Opposite its motor, a linear axis 110 mm wide and 49.5 mm high needs a block that steadies its screw without holding it lengthwise: the body can outgrow the screw by 0.3 mm. The screw is 25 mm above the bed, on the mid-plane. Its bearing, 26 × 8 mm, sits 4 to 12 mm from the body's end face, and the journal ends at 15. M4 threads in the body lie at ±47 mm, 4 and 46 up, and in its cover at ±20, 46 up; 4 mm pins stand at ±45.5, 10.5 up. Two more pins, at ±7, 45 up, carry the cover; soft bumper stems, 5.3 mm thick to grip in 5 mm holes, sit at ±20, 38 up. Before fixing, the bearing must find its line within 0.25 mm. Strip-turning units at ±33, 17 mm wide, reach 22.5 mm from the face and come out from below. Two M4 countersunk screws hold each from the side, 7 mm from the face, 15.75 and 32.75 up. The top of each strip runs 46.5 up, under a 2 mm felt that it presses in by 0.3. No screw head may stand out. Make 1,000 a year.

Two strip pockets and a bearing seat define this block. It is milled from 6061-T6, with the seat, pin holes and pockets cut in one set-up from the inside.

The strips set the length: 23 mm of pocket and a 5 mm end wall make 28. The pockets are 17.5 wide and open underneath, so the strip units come out while the block stays fixed.

The bearing bore is 26 mm and 18 deep. That leaves 6 mm beyond the bearing and 3 beyond the journal. When the body outgrows the screw by 0.3 mm, the bearing slides toward the bore's mouth, where 3.6 mm of plain bore is free. The bore stays closed to the outside, so no seal is needed.

Holes for the screws and the body's pins are 4.5 mm for 4 mm, so the block can shift 0.25 mm each way until the screw has centred it. Friction under the screw heads then holds it. The heads sit flush in notches 4 mm deep. The underside clears the bed by 0.5 mm.

CAD program (CadQuery, mm):

```python
"""Far block."""

import cadquery as cq

WIDTH = 110
HEIGHT = 49.5
CORNER_R = 2
AXIS_Z = 25
CLEAR = {3: 3.4, 4: 4.5, 6: 6.6}
SINK = {3: 6.8, 4: 9}  # countersinks for ISO 10642
LEAD_IN = 0.4
POCKET_R = 3.2  # milled inside corners
PIN_TIGHT = 0.02  # holes that hold an m6 pin are reamed this much under size
PORT_X = 47
PORT_Z = (4, 46)
DOWEL_D = 4
DOWEL_IN = 7
DOWEL_X = 45.5
DOWEL_Z = 10.5
COVER_T = 2.5
COVER_PORT_X = 20
COVER_DOWEL_X = 7
FAR_L = 28
BLOCK_Z = 0.5  # the underside stands back, so that only the axis's body lies on the machine's bed
NOTCH_W, NOTCH_DEEP = 8, 4  # round the screw heads
SIDE_SCREW_Y = 7
SIDE_SCREW_PITCH = 17
POCKET_X, POCKET_TOP, POCKET_DEEP = (24, 41.5), 48.2, 23
DOWEL_SLIP, DOWEL_HOLE_DEEP = 4.5, 6  # the block floats on the body's pins until the screw has centred it
FLOATING = (10, 26, 8)  # bore, outside and width of a 6000 bearing
FLOAT_BORE_DEEP = 18
STRIP_T = 1
STRIP_TOP = 46.5
ROLLER_D = 10
ROLLER_SPAN = 32.5
BUMPER_X = 20
BUMPER_Z = 38
STEM_D = 5
STEM_L = 5
SIDES = (-1, 1)
BACK = cq.Workplane(cq.Plane(origin=(0, 0, 0), xDir=(-1, 0, 0), normal=(0, 1, 0)))
HALF = WIDTH / 2
STRIP_Z = STRIP_TOP - STRIP_T  # underside of the strip's upper run
LOOP_Z = STRIP_Z - (ROLLER_D + ROLLER_SPAN) / 2  # middle of the strip's loop
PROFILE_PORTS = [(s * PORT_X, z) for s in SIDES for z in PORT_Z]
COVER_PORTS = [(s * COVER_PORT_X, PORT_Z[1]) for s in SIDES]
DOWELS = [(s * DOWEL_X, DOWEL_Z) for s in SIDES]
COVER_DOWELS = [(s * COVER_DOWEL_X, HEIGHT - COVER_T - DOWEL_D / 2) for s in SIDES]
BUMPERS = [(s * BUMPER_X, BUMPER_Z) for s in SIDES]


def notches(length):
    """Room for the six screw heads: open to the nearest edge, and to both edges at the corners."""
    front = cq.Workplane("XZ").workplane(offset=length - NOTCH_DEEP)
    low, high = PORT_Z[0] - NOTCH_W / 2, PORT_Z[1] + NOTCH_W / 2
    corners = (
        front.pushPoints([(s * (PORT_X + NOTCH_W / 2), z) for s in SIDES for z in (low, high)])
        .rect(2 * NOTCH_W, 2 * NOTCH_W)
        .extrude(length)
        .edges("|Y")
        .fillet(NOTCH_W / 2)
    )
    slots = (
        cq.Workplane("XZ")
        .workplane(offset=length - NOTCH_DEEP)
        .pushPoints([(x, high) for x, _ in COVER_PORTS])
        .slot2D(2 * NOTCH_W, NOTCH_W, 90)
        .extrude(length)
    )
    return corners, slots


def end_block(length):
    """The block without its bearing bore. The face that meets the body lies at y = 0, the block in front of it toward -y, and the bed at z = 0."""
    corners, slots = notches(length)
    pockets = (
        cq.Workplane("XZ")
        .pushPoints([(s * sum(POCKET_X) / 2, 0) for s in SIDES])
        .rect(POCKET_X[1] - POCKET_X[0], 2 * POCKET_TOP)
        .extrude(POCKET_DEEP)
        .edges("|Y")
        .fillet(POCKET_R)
    )
    block = (
        cq.Workplane("XY")
        .box(WIDTH, length, HEIGHT - BLOCK_Z, centered=(True, False, False))
        .translate((0, -length, BLOCK_Z))
        .edges("|Y")
        .fillet(CORNER_R)
        .cut(corners)
        .cut(slots)
        .copyWorkplane(BACK)
        .pushPoints(PROFILE_PORTS + COVER_PORTS)
        .hole(CLEAR[4], length)
        .cut(pockets)
        .copyWorkplane(BACK)
        .pushPoints(DOWELS)
        .cskHole(DOWEL_SLIP, DOWEL_SLIP + 2 * LEAD_IN, 90, DOWEL_HOLE_DEEP)
        .copyWorkplane(BACK)
        .pushPoints(COVER_DOWELS)
        .cskHole(DOWEL_D - PIN_TIGHT, DOWEL_D + 2 * LEAD_IN, 90, DOWEL_IN + 1)
        .copyWorkplane(BACK)
        .pushPoints(BUMPERS)
        .cskHole(STEM_D, STEM_D + 2 * LEAD_IN, 90, STEM_L + 1)
    )
    for s in SIDES:
        side = cq.Plane(origin=(s * HALF, -SIDE_SCREW_Y, LOOP_Z), xDir=(0, 1, 0), normal=(s, 0, 0))
        block = (
            block.copyWorkplane(cq.Workplane(side))
            .pushPoints([(0, t * SIDE_SCREW_PITCH / 2) for t in SIDES])
            .cskHole(CLEAR[4], SINK[4], 90, HALF - POCKET_X[1])
        )
    return block


body = end_block(FAR_L)
result = (
    body.copyWorkplane(BACK)
    .pushPoints([(0, AXIS_Z)])
    .cskHole(FLOATING[1], FLOATING[1] + 2 * LEAD_IN, 90, FLOAT_BORE_DEEP)
)
```
